A furnace's power cabinet has a welded frame of upright posts. Six identical members run across it between left and right posts: two at the front, four at the rear.

- The posts are 40 mm square steel tubes, with 720 mm clear between them.
- Two of the rear members hold a mounting plate with M6 screws, 50 mm from each post and at mid-height. Plate and equipment weigh about 30 kg.
- The top front and top rear members each carry two lifting-eye nuts, welded to the side that faces into the cabinet. Each nut's centre is 32 mm from a post and 17 mm off that side.
- The cabinet weighs about 400 kg. If only two eyes take the load, each pulls with 2.0 kN.
- Indoor use.
- 120 a year, six per cabinet.

Six places share one rail, so the saw and the drill need a single setting. The rails that hold no plate simply keep two unused threads.

It is S235 square tube, 40 x 40 x 3 mm, sawn to 720 mm. It matches the posts, so the faces lie flush for panels, and it welds readily to them.

Lifting is the hardest case. One eye's 2.0 kN acts 32 mm from the post: 64 N m / 5,100 mm³ = 13 MPa in bending. It also acts 37 mm off the tube's axis, and the 74 N m of twist gives 74,000 / (2 x 37² x 3) = 9 MPa. A closed tube resists that twist far better than an open channel of the same wall.

The M6 threads are cut straight into one 3 mm wall, 50 mm from each end. Three turns are enough, since four screws share 30 kg, about 74 N each. The frame is powder-coated after welding, with the threads masked.

CAD program (FreeCAD, mm):

```python
"""Power cross rail. Tapped on its inner face for the mounting plate.

Drawn upright: z runs along the rail from one post to the other, and -x looks into the cabinet.
"""

import FreeCAD as App
import Part
from FreeCAD import Vector

LEFT = Vector(-1, 0, 0)

TUBE = 40
TUBE_WALL = 3
POWER_WIDTH = 800
PLATE_SCREW_IN = 90


def about(middle, half):
    return middle - half, middle + half


def block(xs, ys, zs, r):
    """A box between the given limits, its upright edges rounded by r."""
    box = Part.makeBox(xs[1] - xs[0], ys[1] - ys[0], zs[1] - zs[0], Vector(xs[0], ys[0], zs[0]))
    upright = [e for e in box.Edges if e.BoundBox.ZLength > 1]
    return box.makeFillet(r, upright)


def box_tube(length, side=TUBE, wall=TUBE_WALL):
    outer = about(0, side / 2)
    inner = about(0, side / 2 - wall)
    return block(outer, outer, (0, length), wall + 1).cut(block(inner, inner, (0, length), 1))


tube = box_tube(POWER_WIDTH - 2 * TUBE)
for x in (PLATE_SCREW_IN, POWER_WIDTH - PLATE_SCREW_IN):
    tube = tube.cut(Part.makeCylinder(6 / 2, TUBE, Vector(0, 0, x - TUBE), LEFT))

result = tube
Part.show(result)
```
